A toy car's drive unit hangs under a circuit board, and this part joins the two on the wheel side. Heights are from the midpoint between the drive unit's two mounting holes.

- The drive unit has a flat side face, with M3 screws at heights +8.75 and -8.75. Their heads are 5.6 mm across.
- The board's underside is at +11.25, level with the drive unit's top, and its upper face at +12.85. An open notch in its edge, 11 mm long, lets the part through just outside the side face.
- The drive unit must be drawn tight against the board, whatever the board's thickness tolerance.
- A wheel turns 7.3 mm out from the side face.
- A held wheel puts 0.04 N m into the mounting, about 2.3 N at each screw.
- Indoor use, handled by children.
- Needed: 200,000 a year.

With 2.3 N at a screw, strength is no issue, so the part is a strip of 0.8 mm DC01 steel. At 200,000 a year it comes off a progressive die and is then nickel plated.

The leg is 10 mm wide and passes the 11 mm notch. Above the board the strip widens to 14 mm, so a shoulder on each side stands on the board, bearing on 1.5 mm beyond the notch. The drive unit pushes up from below and the board is gripped between the two. The screw holes are 3.4 mm, and that play lets the unit be pushed home before the screws are tightened.

The top is bent over into a flange 7.5 mm deep, pointing away from the wheel. It stiffens the shoulders and leaves no raw edge upward. It has two 3 mm holes, and the leg has a third hole between the screws. The free corners are rounded for small fingers.

CAD program (build123d, mm):

```python
"""Bracket. The outer one. The leg lies on the gearbox at y = 0, with z = 0 between its screws; the flange points to +y."""

from build123d import *

RIGHT, LEFT = -1, 1
SIDES = (RIGHT, LEFT)
WHEEL_D = 40
BOX_H = 22.5
MOUNT_PITCH = 17.5
AXLE_Z = WHEEL_D / 2
BOARD_T = 1.6
BOARD_Z = AXLE_Z + BOX_H / 2
BOARD_TOP = BOARD_Z + BOARD_T
BRACKET_T, BRACKET_R, BRACKET_W, LEG_W, LEG_DROP = 0.8, 0.6, 14, 10, 11.5
FLANGE_L, FLANGE_RISE, FLANGE_CORNER, FLANGE_HOLE, FLANGE_HOLE_IN, FLANGE_PITCH = 7.5, 2.4, 1.5, 3, 3.8, 7
LEG_HOLES, LEG_HOLE, LEG_CORNER = (MOUNT_PITCH / 2, -3.8, -MOUNT_PITCH / 2), 3.4, 0.5
SHOULDER = BOARD_TOP - AXLE_Z

top = SHOULDER + FLANGE_RISE
with BuildPart() as bracket:
    with BuildSketch(Plane.YZ) as angle:
        Polygon((0, -LEG_DROP), (0, top - BRACKET_T), (FLANGE_L - BRACKET_T, top - BRACKET_T), (FLANGE_L - BRACKET_T, top),
                (-BRACKET_T, top), (-BRACKET_T, -LEG_DROP), align=None)
        fillet(angle.vertices().sort_by_distance((0, top - BRACKET_T))[0], BRACKET_R)
        fillet(angle.vertices().sort_by_distance((-BRACKET_T, top))[0], BRACKET_R + BRACKET_T)
    extrude(amount=BRACKET_W / 2, both=True)
    with BuildSketch(Plane.XZ):  # the leg is narrower than the flange
        with Locations(*[(side * BRACKET_W / 2, SHOULDER) for side in SIDES]):
            RectangleRounded(BRACKET_W - LEG_W, 2 * SHOULDER + LEG_DROP, LEG_CORNER, align=(Align.CENTER, Align.MAX))
        with Locations(*[(0, z) for z in LEG_HOLES]):
            Circle(LEG_HOLE / 2)
    extrude(amount=BRACKET_T, mode=Mode.SUBTRACT)
    fillet(bracket.edges().filter_by(Axis.Z).group_by(Axis.Y)[-1], FLANGE_CORNER)
    fillet(bracket.edges().filter_by(Axis.Y).group_by(Axis.Z)[0], LEG_CORNER)
    with Locations((0, FLANGE_HOLE_IN - BRACKET_T, top)), GridLocations(FLANGE_PITCH, 0, 2, 1):
        Hole(FLANGE_HOLE / 2, BRACKET_T)

result = bracket.part
```
